A rubber lip seal of 765 mm outside diameter is too soft to hold itself in its housing. I need the skeleton that gets moulded into it, 500 a year.

Heights count from the seat that the seal stands on. The seal is 10.5 high. Its outside is pressed into a 765 bore with 0.6 mm of rubber squeeze on the radius; leave at least 2 mm of rubber there. Its lips run on a 725 collar, and a garter spring behind the main lip takes up 730 to 736 diameter from 0.7 to 3.3. The skeleton must support the press fit and carry the lips from above, against 0.5 kN of grease pressure from below. Rubber has to bond to it.

Two jobs, holding the press fit and carrying the lips, give an angle section: an upright wall and a flange reaching inward over the spring.

A press tool for a ring this wide would not pay at 500 a year. A flat ring of DC01 sheet is spun over a mandrel instead, which soft low-carbon steel takes well. The sheet is 1.21 mm thick, with an inside bend of 2.5 mm radius.

The wall is 760.4 mm outside, which leaves 2.3 mm of rubber to the bore before the squeeze is added. It stands on the seat, so pressing force goes straight down into the housing. The flange lies between 7 and 8.2, well above the spring, and reaches in to 735 mm, which leaves 5 mm on the radius for flexible rubber. The band is phosphated and then coated with a bonding agent, so that the rubber bonds to it in the mould.

The model, in build123d:

```python
"""Seal band. z counts from the housing's mounting face; the seat that the seal stands on is at z = 116."""

from build123d import *

SEAL_BORE_R = 382.5
SEAL_SEAT_Z = 116
OUTER_SEAL_TOP = 126.5
OUTER_SEAL_WALL = 3.5
SEAL_BAND_THICK, SEAL_BAND_BEND, SEAL_BAND_BORE = 1.21, 2.5, 735
SEAL_BAND_R = SEAL_BORE_R - OUTER_SEAL_WALL


def outline(corners, plane=Plane.XZ):
    """A closed sketch through corners (u, v), or (u, v, radius) where one is rounded."""
    with BuildSketch(plane) as sketch:
        with BuildLine():
            Polyline([c[:2] for c in corners], close=True)
        make_face()
        for u, v, radius in (c for c in corners if len(c) == 3):
            fillet(sketch.vertices().sort_by_distance((u, v, 0))[0], radius)
    return sketch.sketch


# The outer seal's steel case, of angle section: its wall holds the press fit, and its flange carries the lips
under, r, t = OUTER_SEAL_TOP - OUTER_SEAL_WALL, SEAL_BAND_R, SEAL_BAND_THICK
with BuildPart() as hoop:
    revolve(outline([(r, SEAL_SEAT_Z), (r + t, SEAL_SEAT_Z), (r + t, under + t, SEAL_BAND_BEND + t), (SEAL_BAND_BORE / 2, under + t),
                     (SEAL_BAND_BORE / 2, under), (r, under, SEAL_BAND_BEND)]), Axis.Z)

result = hoop.part
```
